One shoulder drive on our picking robot needs a cover that fitters can see through. Sixty a year, hosed daily, IP65.

Datum is the shoulder axis, y along it, z up. The motor is 80 square and ends at y = −323. Its plugs reach down to z = −70 at y = −256 and −311; their 10 and 7 mm cables leave sideways and bend up round the motor.

The edge must press 3 mm sponge strips, 6 wide, down to 2 mm:
- Under the base plate, strip floor at z = 69: a half circle of radius 75.5 about (0, −352), with legs forward to y = −110.
- On the gearbox bracket, strip floor at y = −54, radius 72.5 below the axis; then up gussets that slope from (y −58, z 0) to (−112, 50), and up their backs.

A stay under the plate offers one M6 nut at the far end, at z = 50.

Seeing the drive means a clear plastic, and sixty deep shells a year do not pay for a mould. PETG sheet, vacuum formed over a simple form and then trimmed, gives the shell with a 2.6 mm wall.

The sides have 3° of draft so that the shell leaves the form, and the draft does a second job. The outside is 73.5 from the centre plane at axis height and 77 at the plate, so the middle of the wall lands close to both strip lines, 72.5 and 75.5.

The trimmed edge stops at y = −56 and z = 67, and follows the gussets 2 mm off, which presses the sponge to 2 mm all round.

The belly drops to 124 below the axis. That leaves more than 45 mm under the rear plug for the cables to bend. One 6.6 hole at z = 50 takes the M6 screw, so the cover comes off with a single key. A rubber sealing washer under the screw's head shuts the hole against the hose.

The model, in CadQuery:

```python
"""Clear motor cover."""

import math
import cadquery as cq

SHOULDER_DROP = 90
CLEARANCE = {3: 3.4, 4: 4.5, 5: 5.5, 6: 6.6, 8: 9, 10: 11}
X, Y = cq.Vector(1, 0, 0), cq.Vector(0, 1, 0)


def polar(r, angle):
    return r * math.cos(math.radians(angle)), r * math.sin(math.radians(angle))


PLATE_T = 25
LOBE_R = 80
LOBE_Y = -352
GROOVE_DEPTH = 4
BRACKET_H, BRACKET_BACK = SHOULDER_DROP - PLATE_T, -58
GUSSET_Y = -112
GUSSET_Z = 50
COVER_R = 73.5
COVER_WALL = 2.6
COVER_DRAFT = 3
COVER_GAP = 2
COVER_RIM, COVER_END = BRACKET_H + GROOVE_DEPTH - COVER_GAP, BRACKET_BACK + GROOVE_DEPTH - COVER_GAP
COVER_TOOL_TOP = 87  # the form runs on past the rim, and is trimmed
COVER_KEEL = [(-40, -75), (-85, -75), (-125, -75), (-165, -78), (-222, -94), (-275, -114), (-330, -124), (-372, -115), (-400, -91), (-418, -45), (-424.6, 7), (-427.8, 55), (-429.6, COVER_TOOL_TOP)]
COVER_SCREW_Z = 50

# The cover's lowest line, in the plane x = 0.
keel = cq.Edge.makeSpline(
    [cq.Vector(0, y, z) for y, z in COVER_KEEL],
    tangents=[Y * -1, cq.Vector(0, *polar(1, 90 + COVER_DRAFT))],
)


def cover_section(y, bottom, wall):
    """A U across the cover: drafted sides down to the motor's axis, and half an ellipse below them."""
    side = min(COVER_TOOL_TOP, 0.55 * (COVER_TOOL_TOP - bottom))
    mid = COVER_TOOL_TOP - side
    half, waist = (math.sqrt((COVER_R - wall + z * math.tan(math.radians(COVER_DRAFT))) ** 2 - min(y - LOBE_Y, 0) ** 2) for z in (COVER_TOOL_TOP, mid))
    blend = math.atan((mid - bottom) * (half - waist) / (waist * side))  # where the ellipse has the sides' slope
    sweep = [blend + (math.pi - 2 * blend) * k / 200 for k in range(201)]
    fine = [
        cq.Vector(half, y, COVER_TOOL_TOP),
        *(cq.Vector(waist * math.cos(t), y, mid + (bottom - mid) * math.sin(t)) for t in sweep),
        cq.Vector(-half, y, COVER_TOOL_TOP),
    ]
    run = [0.0]
    for a, b in zip(fine, fine[1:]):
        run.append(run[-1] + (b - a).Length)
    points = [fine[0]]
    for k in range(1, 20):
        s = run[-1] * k / 20
        i = sum(r <= s for r in run) - 1
        points.append(fine[i] + (fine[i + 1] - fine[i]) * ((s - run[i]) / (run[i + 1] - run[i])))
    points.append(fine[-1])
    return cq.Wire.assembleEdges([
        cq.Edge.makeSpline(points, parameters=list(range(21))),
        cq.Edge.makeLine(fine[-1], fine[0]),
    ])


def cover_body(wall=0.0):
    """The cover's outside, or with a wall the room in it, before it is trimmed."""
    stations = [0.975 * k / 35 for k in range(36)]
    spots = [keel.positionAt(t) + keel.tangentAt(t).cross(X) * wall for t in stations]
    return cq.Workplane(obj=cq.Solid.makeLoft([cover_section(p.y, p.z, wall) for p in spots]))


def cover_nose():
    """Where the cover's screw bears, looking outward."""
    t = min((k / 2000 for k in range(1400, 2000)), key=lambda t: abs(keel.positionAt(t).z - COVER_SCREW_Z))
    return cq.Plane(origin=keel.positionAt(t), xDir=X, normal=X.cross(keel.tangentAt(t)))


def seal_line(gap, top):
    """In (y, z): along the floor of the bracket's groove and up the gussets' backs, at a gap from them."""
    slope = math.atan2(BRACKET_BACK - GUSSET_Y, GUSSET_Z)
    floor, back, drop = BRACKET_BACK + GROOVE_DEPTH - gap, GUSSET_Y - gap, gap * math.tan(slope / 2)
    return [(floor, -LOBE_R), (floor, -GROOVE_DEPTH / math.tan(slope) - drop), (back, GUSSET_Z - drop), (back, top)]


COVER_TRIM = seal_line(COVER_GAP, COVER_RIM)

trim = (
    cq.Workplane("YZ")
    .polyline([*COVER_TRIM, (-450, COVER_RIM), (-450, -150), (COVER_END, -150)])
    .close()
    .extrude(100, both=True)
)
screw_hole = cq.Workplane(cover_nose()).circle(CLEARANCE[6] / 2).extrude(6, both=True)

cover = cover_body().cut(cover_body(COVER_WALL)).intersect(trim).cut(screw_hole)

result = cover
```
